Front shell of a mains energy meter on a DIN rail; 50,000 a year. Sizes in mm: x right and y up from the middle, z forward from the meter's back.
- Base: meets it at z 11, 54 × 88. Four barbs, 6 wide, at y ±23.5, square faces at z 13.4. A tongue 48 wide rises to z 13 at y 42.3.
- Screwdriver channel in the lower end: 7 wide, 3.5 deep.
- Panel window: 46 high.
- Rear board, front at z 13.4: six terminals, pitch 7.5, y 37.5; one pair at x 16, y -37.5.
- Middle board, front at z 36: four pairs, pitch 11.6, y -27.5. The two poles of a pair are 5 apart.
- Front board, front at z 58.6: display glass to z 64.8, view 38.5 × 23 at y 2.5; five 4.4 keys, pitch 8.1, y -16.5.
- Clear hinged cover, front at z 70: 2 mm holes at y 20.4, z 63.4 to hinge on and at y -18, z 63.6 to catch it shut, cheeks 50.4 apart; sealed by wire, with an opening for a lug, 3.4 × 5.4 at x 21.5, y -18.3.
- Keeps out a 12 mm finger; lets warm air out.

The terminals lie in three rows at two depths, so the shell steps: 88 mm high to z 28, 69 to z 49, then a 45 mm nose that leaves 0.5 mm above and below in the panel window. Each terminal row gets its screw holes in the front of a step and its wire entries in the end wall. The largest entry is 8.8 × 6 mm, too small for more than the finger's tip. Four vents, 1.2 mm wide, open the upper shoulder.

Flame-retardant polycarbonate suits a case round mains parts, and moulding suits the volume. Walls are 1.6 mm, and the outside narrows forward by 0.6 degrees from the seam. Slides form the entries, the snap windows and the cover's pivots.

A bezel carries a ledge for a 1 mm pane over the display. Ribs stop 0.3 mm in front of the rear and front boards to keep them down. The pivots are 1.8 mm across and bevelled in front, so the cover snaps on. A lug with a 1.4 mm hole takes the sealing wire.

The model, in CadQuery:

```python
"""Housing."""

from math import cos, radians, sin, tan
import cadquery as cq

DRAFT = 0.6
SLOPE = tan(radians(DRAFT))
PLAY = 0.2  # between mouldings that move
FIT = 0.1  # between mouldings that stay
WIDTH, HEIGHT, WALL, EDGE_R = 54, 88, 1.6, 0.7
SEAM, TIER_1, TIER_2, REBATE, FACE = 11, 28, 49, 61.6, 65
SHOULDER_H, NOSE_H, NOSE_W = 69, 45, 50
MAINS_PITCH, MAINS_Y, MAINS_HOLE, ENTRY_W, ENTRY_H = 7.5, 37.5, 4.6, 3.8, 6
SIGNAL_PITCH, SIGNAL_HOLE = 5, 3.8
TERMINAL_PITCH, TERMINAL_Y = 11.6, -27.5  # three CTs and the pulse output
TERMINAL_XS = [(k - 1.5) * TERMINAL_PITCH for k in range(4)]
DATA_X, DATA_Y = 16, -37.5
VENT_W, VENT_H, VENT_PITCH, VENT_Y = 1.2, 6, 2.5, 28
BEZEL_W, BEZEL_H, BEZEL_Y, BEZEL_TOP = 49, 33, 3.5, 67.3
VIEW_W, VIEW_H, VIEW_Y = 38.5, 23, 2.5
PANE_W, PANE_H, PANE_T, LEDGE_Z = 44, 28, 1, 65.2
PRY_X, PRY_W, PRY_H = 14, 5, 1
SEAL_AT, SEAL_W, SEAL_H, SEAL_TOP, SEAL_HOLE = (21.5, -18), 2.6, 3.4, 73, 1.4
SNAP_Y, SNAP_W, SNAP_Z, SNAP_H = 23.5, 6, 13.4, 1.5
TONGUE_W, TONGUE_H, TONGUE_Y = 48, 2, 42.3
PIVOT_Y, PIVOT_Z, PIVOT_D, EAR_R = 20.4, 63.4, 1.8, 2.1
PIVOT_H, EAR_STOP, DETENT_H, SHUT_DETENT = 0.9, 2.45, 0.5, (-18, 63.6)
PIP_R = 3.1
PIP_ANGLE = 123
OPEN_DETENT = (PIVOT_Y + PIP_R * cos(radians(PIP_ANGLE)), PIVOT_Z + PIP_R * sin(radians(PIP_ANGLE)))
KEY_PITCH = 8.1
KEY_Y = -16.5
KEY_D = 4.4
KEY_XS = [k * KEY_PITCH for k in range(-2, 3)]
CHANNEL_W, CHANNEL_DEEP = 7, 3.5  # leads a screwdriver from the front to the rail catch in the base
PCB = 1.6
SOCKET_H = 8.5
HEADER_H = 12
SUPPLY_Z, BOARD_PLAY = 11.8, 0.3
BOARD_GAP = HEADER_H + SOCKET_H + 0.5  # between two boards: header, socket and 0.5 to spare
MEASURING_Z = SUPPLY_Z + PCB + BOARD_GAP
DISPLAY_Z = MEASURING_Z + PCB + BOARD_GAP
RIB = 1.2
RIB_OUT = 2
DISPLAY_RIB_Y = 18


def corners(x, y):
    return [(i * x, j * y) for i in (-1, 1) for j in (-1, 1)]


def pad(w, h, z0, z1, at=((0, 0),), r=0, taper=DRAFT):
    """Rectangles sketched at z0 and extruded to z1, narrowing by the draft."""
    way = 1 if z1 > z0 else -1
    plan = cq.Sketch().push([(x, way * y) for x, y in at]).rect(w, h)
    if r:
        plan = plan.reset().vertices().fillet(r)
    plane = cq.Plane((0, 0, z0), (1, 0, 0), (0, 0, way))
    return cq.Workplane(plane).placeSketch(plan).extrude(abs(z1 - z0), taper=taper)


def prism(plane, points, length, offset=0):
    """A polygon extruded to both sides of a plane, at an offset."""
    return cq.Workplane(plane).workplane(offset=offset).polyline(points).close().extrude(length / 2, both=True)


def flank(z):
    """Half the housing's width at a depth."""
    return WIDTH / 2 - abs(z - SEAM) * SLOPE


def housing_form(inset):
    """The stepped outside of the housing or, inset by the wall, its room."""
    def outline(steps):
        half, z = [], SEAM
        for size, front in steps:
            half += [(size / 2 - inset, z), (size / 2 - inset - (front - inset - z) * SLOPE, front - inset)]
            z = front - inset
        return half + [(-u, v) for u, v in reversed(half)]

    form = prism("YZ", outline([(HEIGHT, TIER_1), (SHOULDER_H, TIER_2), (NOSE_H, FACE)]), WIDTH)
    form = form.intersect(prism("XZ", outline([(WIDTH, REBATE), (NOSE_W, FACE)]), HEIGHT))
    if not inset:
        form = form.edges().filter(lambda e: SEAM + FIT < e.Center().z < REBATE - FIT).fillet(EDGE_R)
    return form.cut(pad(CHANNEL_W + 2 * inset, 2 * (CHANNEL_DEEP + inset), TIER_1, SEAM, [(0, -HEIGHT / 2)]))


def housing_room():
    return (
        housing_form(WALL)
        .union(pad(BEZEL_W - 2 * WALL, BEZEL_H - 2 * WALL, FACE - WALL, LEDGE_Z, [(0, BEZEL_Y)]))
        .union(pad(TONGUE_W + 2 * PLAY, RIB + FIT, SEAM, SEAM + TONGUE_H + PLAY, [(0, TONGUE_Y)]))  # rebate for the base's tongue
    )


mains = [(k - 2.5) * MAINS_PITCH for k in range(6)]
rows = [(mains, 1, MAINS_Y, MAINS_HOLE, HEIGHT / 2, SUPPLY_Z, TIER_1),
        ([DATA_X], 2, DATA_Y, SIGNAL_HOLE, -HEIGHT / 2, SUPPLY_Z, TIER_1),
        (TERMINAL_XS, 2, TERMINAL_Y, SIGNAL_HOLE, -SHOULDER_H / 2, MEASURING_Z, TIER_2)]

housing = (
    housing_form(0)
    .union(pad(BEZEL_W, BEZEL_H, FACE, BEZEL_TOP, [(0, BEZEL_Y)], r=1))
    .cut(housing_room())
)
for xs, wires, y, hole, end, board, tier in rows:  # screwdriver holes and wire entries
    holes = [(x + (k - (wires - 1) / 2) * SIGNAL_PITCH, y, tier - WALL / 2) for x in xs for k in range(wires)]
    entries = [(x, end, board + PCB + 1 + ENTRY_H / 2) for x in xs]
    housing = (
        housing
        .cut(cq.Workplane().pushPoints(holes).cylinder(WALL, hole / 2))
        .cut(cq.Workplane().pushPoints(entries).box(ENTRY_W + (wires - 1) * SIGNAL_PITCH, 3 * WALL, ENTRY_H))
    )
housing = (
    housing
    .cut(cq.Workplane(origin=(0, VENT_Y, TIER_2)).rarray(VENT_PITCH, 1, 4, 1).box(VENT_W, VENT_H, 2 * WALL))
    .cut(pad(PANE_W + PLAY, PANE_H + PLAY, BEZEL_TOP, BEZEL_TOP - PANE_T, [(0, VIEW_Y)], r=1))  # the pane lies on a ledge round the view
    .cut(pad(VIEW_W + 1, VIEW_H + 1, BEZEL_TOP, LEDGE_Z, [(0, VIEW_Y)], r=1))
    .cut(pad(PRY_W, PRY_H, FACE, FACE - 0.5, [(x, BEZEL_Y + (BEZEL_H + PRY_H) / 2) for x in (-PRY_X, PRY_X)]))  # two slots above the bezel
    .cut(cq.Workplane().pushPoints([(x, KEY_Y, FACE - WALL / 2) for x in KEY_XS]).cylinder(WALL, KEY_D / 2 + PLAY))
    .union(pad(SEAL_W, SEAL_H, FACE, SEAL_TOP, [SEAL_AT]))  # lug for a sealing wire
    .cut(cq.Workplane("YZ", origin=(*SEAL_AT, SEAL_TOP - SEAL_H / 2)).circle(SEAL_HOLE / 2).extrude(WALL, both=True))
    # Ribs keep the supply board and the display board down
    .union(pad(RIB_OUT + 1, RIB + PLAY, TIER_1 - WALL, SUPPLY_Z + PCB + BOARD_PLAY, corners(flank(TIER_1) - WALL - RIB_OUT / 2 + 0.5, MAINS_Y)))
    .union(pad(RIB_OUT, RIB, FACE - WALL, DISPLAY_Z + PCB + BOARD_PLAY, corners((NOSE_W - RIB_OUT - FIT) / 2, DISPLAY_RIB_Y)))
    .cut(
        cq.Workplane()
        .pushPoints([(x, y, SNAP_Z + SNAP_H / 2) for x, y in corners(WIDTH / 2, SNAP_Y)])
        .box(3 * WALL, SNAP_W + 2 * PLAY, SNAP_H + 2 * PLAY)
    )
    .cut(pad(2 * WALL, 2 * EAR_R, REBATE, PIVOT_Z - EAR_STOP, corners(NOSE_W / 2 + WALL, PIVOT_Y + 0.5)[1::2], taper=0))  # room for the cover's ears, and its stop
)
for side in (-1, 1):  # the cover's pivots, bevelled in front to let it on, and the pips that hold it shut and open
    out, back = cq.Vector(side, 0, 0), cq.Vector(-side, 0, 0)
    pivot, shut, opened = (cq.Vector(side * (NOSE_W / 2 - FIT), y, z) for y, z in ((PIVOT_Y, PIVOT_Z), SHUT_DETENT, OPEN_DETENT))
    high, tip = FIT + DETENT_H, NOSE_W / 2 + PIVOT_H
    bevel = [(side * tip, PIVOT_Z), (side * tip, PIVOT_Z + 1), (side * (NOSE_W / 2 + FIT), PIVOT_Z + 1)]
    housing = (
        housing
        .union(cq.Workplane(obj=cq.Solid.makeCylinder(PIVOT_D / 2, FIT + PIVOT_H, pivot, out)))
        .cut(prism("XZ", bevel, 2 * PIVOT_D, -PIVOT_Y))
        .union(cq.Workplane(obj=cq.Solid.makeCone(PLAY + high / tan(radians(30)), PLAY, high, shut, out)))
        .union(cq.Workplane(obj=cq.Solid.makeCone(PLAY + DETENT_H, PLAY, high, opened, out)))
        .union(cq.Workplane(obj=cq.Solid.makeCylinder(PLAY + DETENT_H, 1, opened, back)))
    )

result = housing
```
